- Light spring that marks both ends of a fold in a pocket tool's joints. Four per tool, 120,000 a year.
- Datum: the joint's pivot axis. The spring sits on a flat wall whose face is 6.7 mm from the axis, running away along -y.
- The turning tang is round, 5.35 mm radius, with two flats 4.6 mm from the axis, one for each end of the fold. Tangs are 2.5 to 7 mm thick.
- On the wall: a peg of 1.6 mm, 0.5 mm high, at y = -22.6, and a 1.6 mm rivet at y = -19.3.
- The tang's stop begins to rise at y = 1.5; the spring must end before it.
- The walls are flat for at least 2.3 mm on one side of the spring's centre line and 3.0 on the other.
- Joint friction of about 0.15 N m holds the fold, so only a gentle click is wanted. Oiled, sometimes wet.

The tang lifts the spring by 5.35 - 4.6 = 0.75 mm at each fold, and only a few newtons are wanted. A cantilever strip of 0.5 x 4.6 mm with 17 mm free gives about 4 N at that lift and bends with some 380 MPa. In 420 stainless at 50 HRC that is a low stress, which suits many folds.

The strip is stamped and bent soft, then hardened. Its root lies flat on the wall. From y = -17.3 it slopes inward, and from -4 to 1.2 it runs parallel to the tang's flat, just touching it. The tip so ends 0.3 mm before the stop. Inside bend radii are 1.0 mm, twice the thickness.

At 4.6 mm wide it fits between the bends of the narrowest wall. Two 1.7 mm holes take the rivet and the peg, so one rivet is enough and the leaf cannot turn. Corners are rounded 0.4 mm.

The model, in FreeCAD:

```python
"""Leaf."""

import math

import FreeCAD as App
import Part
from FreeCAD import Vector

WEB_IN = 6.7  # pivot to the inside of a web
TANG_FLAT = 4.6
LEAF_T, LEAF_W, LEAF_TIP, LEAF_RAMP, LEAF_END = 0.5, 4.6, 1.2, (4.0, 17.3), 25.0
LEAF_BEND, LEAF_CORNER, LEAF_PEG = 2 * LEAF_T, 0.4, 22.6
LEAF_RIVET = 19.3
RIVET_HOLE = 1.7

# the bends of the two skins lie this far along y from those of the middle line
slope = math.atan2(WEB_IN - LEAF_T - TANG_FLAT, LEAF_RAMP[1] - LEAF_RAMP[0])
shift = LEAF_T / 2 * math.tan(slope / 2)

root_outer = (WEB_IN, -LEAF_RAMP[1] + shift)
root_inner = (WEB_IN - LEAF_T, -LEAF_RAMP[1] - shift)
pad_outer = (TANG_FLAT + LEAF_T, -LEAF_RAMP[0] + shift)
pad_inner = (TANG_FLAT, -LEAF_RAMP[0] - shift)


def edges_at(shape, *points):
    """The bend edges through points of the section."""
    return [
        min(shape.Edges, key=lambda e: e.CenterOfMass.distanceToPoint(Vector(x, y, 0)))
        for x, y in points
    ]


section = [
    (WEB_IN, -LEAF_END),
    root_outer,
    pad_outer,
    (TANG_FLAT + LEAF_T, LEAF_TIP),
    (TANG_FLAT, LEAF_TIP),
    pad_inner,
    root_inner,
    (WEB_IN - LEAF_T, -LEAF_END),
]
outline = Part.makePolygon([Vector(x, y, -LEAF_W / 2) for x, y in section + section[:1]])
leaf = Part.Face(outline).extrude(Vector(0, 0, LEAF_W))
leaf = leaf.makeFillet(LEAF_BEND, edges_at(leaf, root_inner, pad_outer))
leaf = leaf.makeFillet(LEAF_BEND + LEAF_T, edges_at(leaf, root_outer, pad_inner))
corners = [
    e
    for e in leaf.Edges
    if isinstance(e.Curve, Part.Line) and abs(e.Curve.Direction.x) > 0.999
]
leaf = leaf.makeFillet(LEAF_CORNER, corners)

holes = [
    Part.makeCylinder(RIVET_HOLE / 2, LEAF_T, Vector(WEB_IN - LEAF_T, y, 0), Vector(1, 0, 0))
    for y in (-LEAF_RIVET, -LEAF_PEG)
]

result = leaf.cut(holes)
Part.show(result)
```
